- Job: the toothed track along the rail of a portable plate cutter; a motor pinion on the carriage drives along it.
- Datum: the corner where an 8 mm wide ledge meets an upright wall, 13 mm high, on a 3,000 mm aluminium rail. Beyond its 8 mm the ledge falls away. The corner itself is filled by an inside radius of 0.5 mm.
- Pinion: module 1, 20 degrees, 28 teeth, axis upright and 25 mm from the wall. Its teeth run from 1 to 13 mm above the ledge, and its tips come within 10 mm of the wall.
- Travel: the pinion's axis runs from 227.5 to 2,767.5 mm from the rail's front end.
- Load: 400 N along the rail at most, either way.
- Surroundings: uncovered, in steel dust and spatter.
- Quantity: 300 a year.

The pinion's pitch circle ends 25 - 14 = 11 mm from the wall, so the pitch line lies there and the tooth tips at 12. The bar is 10 mm high, which leaves 9 mm of tooth contact. At 400 N a tooth root sees about 400 / (9 x 1 x 0.48) = 93 MPa, modest for C45 without hardening.

One piece of 860 teeth, 2,702 mm, runs about 80 mm past the pinion's axis at both ends and has no joint to match. It is sawn from bar, the teeth and one chamfer are cut, and the holes drilled.

The lower back edge has a 1 mm chamfer at 45 degrees along its whole length, which clears the 0.5 mm radius in the rail's corner. With a sharp edge the bar wouldn't seat: flat on the ledge it would stand 0.5 mm off the wall, and the screw holes give only 0.25 mm.

Sixteen M4 screws, 170 mm apart, hold it down. Their 4.5 mm holes lie 4.8 mm from the wall, over the ledge, with 2.7 mm left to the tooth roots. A 7.6 mm button head there ends 8.6 mm from the wall and clears the pinion's tips by 1.4 mm. The bar is too long for a blacking bath, so it gets a thin black e-coat.

The model, in FreeCAD:

```python
"""Y rack."""

import math

import FreeCAD as App
import Part
from FreeCAD import Vector

CLEAR = {3: 3.4, 4: 4.5, 5: 5.5, 6: 6.6, 8: 9}
MODULE = 1
PRESSURE_ANGLE = 20
TOOTH_PITCH = math.pi * MODULE
Y_RACK_TEETH = 860
RACK_H = 12
RACK_W = 10
RACK_LINE = RACK_H - MODULE
BACK_CHAMFER = 1  # clears the 0.5 radius in the rail's corner
RACK_HOLE_Y, RACK_HOLE_PITCH = 4.8, 170
Y_RACK_HOLES = [Y_RACK_TEETH * TOOTH_PITCH / 2 + (k - 7.5) * RACK_HOLE_PITCH for k in range(16)]


def both_sides(half):
    """An outline that is symmetric about its upright axis, from its right half."""
    return [*half, *[(-x, y) for x, y in reversed(half)]]


def about(centre, points):
    return [(centre[0] + x, centre[1] + y) for x, y in points]


teeth = Y_RACK_TEETH
holes = Y_RACK_HOLES

flank = math.tan(math.radians(PRESSURE_ANGLE))
root, length = RACK_LINE - 1.25 * MODULE, teeth * TOOTH_PITCH
tooth = both_sides([(TOOTH_PITCH / 4 - (y - RACK_LINE) * flank, y) for y in (root, RACK_H)])

outline = [(0, 0), (length, 0), (length, root)]
for k in range(teeth):
    outline += about((length - (k + 0.5) * TOOTH_PITCH, 0), tooth)
outline += [(0, root), (0, 0)]

profile = Part.Face(Part.makePolygon([Vector(x, y, 0) for x, y in outline]))
bar = profile.extrude(Vector(0, 0, RACK_W))
bar = bar.cut([Part.makeCylinder(CLEAR[4] / 2, RACK_W + 2, Vector(x, RACK_HOLE_Y, -1)) for x in holes])

back_edge = [e for e in bar.Edges if abs(e.CenterOfMass.y) < 0.01 and abs(e.CenterOfMass.z) < 0.01]
bar = bar.makeChamfer(BACK_CHAMFER, back_edge)  # lower back edge

result = bar
Part.show(result)
```
